A small keel hangs under each fin of a drone, and this rib closes its top and joins it to the fin. It lies flat against the fin's own bottom rib. Two thin shells wrap round its edge. Their outer shape there is a symmetrical aerofoil, 15 % thick, with a chord of 697 mm. The fin's spar, a 22 mm tube, ends just below the rib. It crosses about 164 mm behind the leading edge and 37 mm to one side of the middle, leaning 43° along the chord. A side gust puts about 130 N on the keel. Being at the far end of the tail, every gram counts. We make 48 a year.

A gust of 130 N spread along a glue line of more than half a metre asks very little, so 3 mm plywood is enough, routed from flat sheet. Its broad face bonds to the fin's rib, and its edge bonds to the shells.

The outline follows the inside of the shells, less 0.15 mm for glue. It is drawn to the smaller of the rib's two faces, so a square-edged cut fits the tapering keel. I stop it at 88 % of the chord, because the last part would be a sliver.

The spar's hole is a slot, since a round tube at 43° cuts the sheet in a long oval. It leaves only a thin strip beside the near shell, 1.1 mm wide at its narrowest, which may break out under the router. That is acceptable, because the rib then loses about 20 mm of a glue line more than a metre long. Any loose splinters are pared off before gluing. Four round windows, each with 13 to 15 mm left above and below, take out weight.

CAD program (CadQuery, mm):

```python
"""Keel rib."""

import math
import cadquery as cq

BOND = 0.15
SLIP = 0.1
THICK, FOIL_STEPS = 0.15, 24  # NACA four-digit thickness
RIB_T = 3
RIB_RIM = 13
BOOM_X = 1212
BOOM_Z = 1262
FIN_ROOT = (-1252, 4248, 1232)
FIN_CANT = 19
FIN_TOE = 1.7
KEEL_PANEL = ((0, 0, 697), (110, 152, 465), (190, 262, 250))  # rows: station along the span, leading edge, chord
KEEL_WALL = 1
FIN_SPAR_D = 22
FIN_SPAR_Y = 4455
FIN_SPAR_AIM = (560, 690)
KEEL_RIB = RIB_T / 2  # station of the rib's middle
WINDOWS = (80, 275, 365, 445)


def planform(x):
    """Leading edge and chord at a station."""
    shares = [math.prod((x - other[0]) / (row[0] - other[0]) for other in KEEL_PANEL if other != row) for row in KEEL_PANEL]
    return [sum(share * row[k] for share, row in zip(shares, KEEL_PANEL)) for k in (1, 2)]


def surface(x, run):
    """A point on the upper face; run goes from 0 at the nose to 1 at the tail."""
    (lead, chord), s = planform(x), run * run
    half = 5 * THICK * (0.2969 * run - 0.126 * s - 0.3516 * s**2 + 0.2843 * s**3 - 0.1036 * s**4)
    return cq.Vector(x, lead + s * chord, half * chord)


def rib_point(run):
    """A point on the rib's upper edge, clear of the skin over the rib's whole thickness."""
    here = surface(KEEL_RIB, run)
    along = surface(KEEL_RIB + 0.1, run) - here
    aft = surface(KEEL_RIB, run + 0.00001) - here
    normal = along.cross(aft).normalized()
    flat = cq.Vector(0, normal.y, normal.z)
    depth = KEEL_WALL + BOND + abs(normal.x) * RIB_T / 2
    point = here - flat * (depth / flat.dot(flat))
    return point.y, point.z


def rib_window(edge, aft):
    """Diameter of the largest round window at this place along the rib."""
    a, b = next((a, b) for a, b in zip(edge, edge[1:]) if b[0] > aft)
    top = a[1] + (b[1] - a[1]) * (aft - a[0]) / (b[0] - a[0])
    return 5 * ((2 * top - 2 * RIB_RIM) // 5)


upper = [rib_point(0.94 * k / FOIL_STEPS) for k in range(FOIL_STEPS + 1)]
lower = [upper[0]] + [(x, -y) for x, y in upper[1:]]
knots = list(range(FOIL_STEPS + 1))

# The fin spar's axis, seen from the keel
KEEL = (
    cq.Location(cq.Vector(*FIN_ROOT))
    * cq.Location(cq.Vector(0, 0, 0), cq.Vector(0, 0, 1), FIN_TOE)
    * cq.Location(cq.Vector(0, 0, 0), cq.Vector(0, 1, 0), FIN_CANT + 90)
)
FIN_SPAR_FOOT = cq.Vector(-BOOM_X, FIN_SPAR_Y, BOOM_Z)
foot = cq.Vector(*(KEEL.inverse * cq.Location(FIN_SPAR_FOOT)).toTuple()[0])
run = cq.Vector(-FIN_SPAR_AIM[0], FIN_SPAR_AIM[1], 0) - foot
centre = foot + run * ((KEEL_RIB - foot.x) / run.x)
slope = math.hypot(run.y, run.z) / abs(run.x)

result = (
    cq.Workplane("XY")
    .workplane(offset=-RIB_T / 2)
    .spline(upper, parameters=knots)
    .lineTo(*lower[-1])
    .spline(lower[-2::-1], parameters=knots, includeCurrent=True)
    .close()
    .extrude(RIB_T)
)

# The slot for the slanted fin spar
result = (
    result.moveTo(centre.y, centre.z)
    .slot2D(
        FIN_SPAR_D * math.hypot(1, slope) + RIB_T * slope + 2 * SLIP,
        FIN_SPAR_D + 2 * SLIP,
        math.degrees(math.atan2(run.z, run.y)),
    )
    .cutThruAll()
)

for aft in WINDOWS:
    result = result.moveTo(aft, 0).circle(rib_window(upper, aft) / 2).cutThruAll()
```
